- Job: on an excavator grab's coupler adapter, tie the horn above the lock's notch to the base, on the outer face of each hook plate.
- Datum: rear coupler pin axis for distances backward; top of the base plate for heights.
- Hook plate: 38 mm thick. Its notch opens backward. The notch's floor leans from 72 mm back at its foot to 83 mm at its top, and runs from 108 to 151 mm high. Between the notch and the rear pin's seat the neck is 46 mm wide, with its middle 61 mm back.
- Horn above the notch: reaches 160 mm back and 237 mm up. Its underside, where the lock bears, ends 136 mm back.
- Base plate: stands out 19 mm beyond the hook plate's outer face, as far as 167 mm back.
- Load: the lock pulls each horn upward with up to 37 kN when the tool hangs towards the front.
- Everything here is welded steel, outdoors, in wet sand.
- 80 a year.

The notch leaves the horn on a narrow neck, so this piece gives the lock's pull a second way down to the base. A flat plate does that, cut from S355 like the weldment round it, with no bends or holes.

It has six sides. The foot is 50 mm wide and stands on the base's ledge. From there the plate leans backward past the notch and laps the horn, ending 203 mm up. I make it 19 mm thick, which fills the ledge. That leaves no room for a fillet weld along the foot's outer side, so the welder grinds a 10 mm bevel there and fills it. The bevel isn't cut with the plate: the two hook plates need it on opposite faces, and without it one flat piece serves both.

The narrowest section is about 48 × 19 mm. If the bridge took the whole 37 kN alone, the direct stress would be 41 MPa. But its middle lies 28.5 mm outside the hook plate's, and 37 kN on that lever adds 365 MPa of bending. The plate also leans: with the lock at the end of the horn's underside, the pull runs 62 mm behind the middle of the narrowest section, which is at the foot, and adds 314 MPa of bending in the plate's own plane. Together that is 720 MPa, over twice the 345 MPa at which S355 of this thickness yields. So the bridge relieves the neck, but can't replace it. The neck, 46 × 38 mm, holds the pull even alone: with the lock at the end of the horn's underside, 75 mm from the neck's middle, it sees 21 MPa direct and 207 MPa of bending. A grab with a cracked neck must not be lifted until the hook plate is mended. Cut edges are broken by 0.3 mm for the paint.

CAD program (build123d, mm):

```python
"""Lock bridge, drawn flat. X runs forward from 38 mm ahead of the rear pin's axis, Y up from the top of the base plate; Z is the thickness, centred."""

from build123d import *

T19 = 19.05
EDGE_BREAK = 0.3  # cut edges are dressed with a hand grinder or scraper before painting
BRIDGE_OUTLINE = [(-135, 0), (-85, 0), (-124, 121), (-166, 203), (-208, 180), (-173, 99)]


def rounded(corners):
    """A polygon; a third number on a corner is its radius."""
    with BuildSketch(mode=Mode.PRIVATE) as sketch:
        with BuildLine():
            Polyline(*[corner[:2] for corner in corners], close=True)
        make_face()
        for x, y, radius in (corner for corner in corners if len(corner) == 3):
            fillet(sketch.vertices().sort_by_distance((x, y, 0))[0], radius)
    return sketch.sketch


def break_edges(plate):
    chamfer(plate.faces().filter_by(Axis.Z).edges(), EDGE_BREAK)


with BuildPart() as part:
    extrude(rounded(BRIDGE_OUTLINE), amount=T19 / 2, both=True)  # fits either hook plate; the welder bevels the foot by 10 on the face that comes outside
    break_edges(part)

result = part.part
```
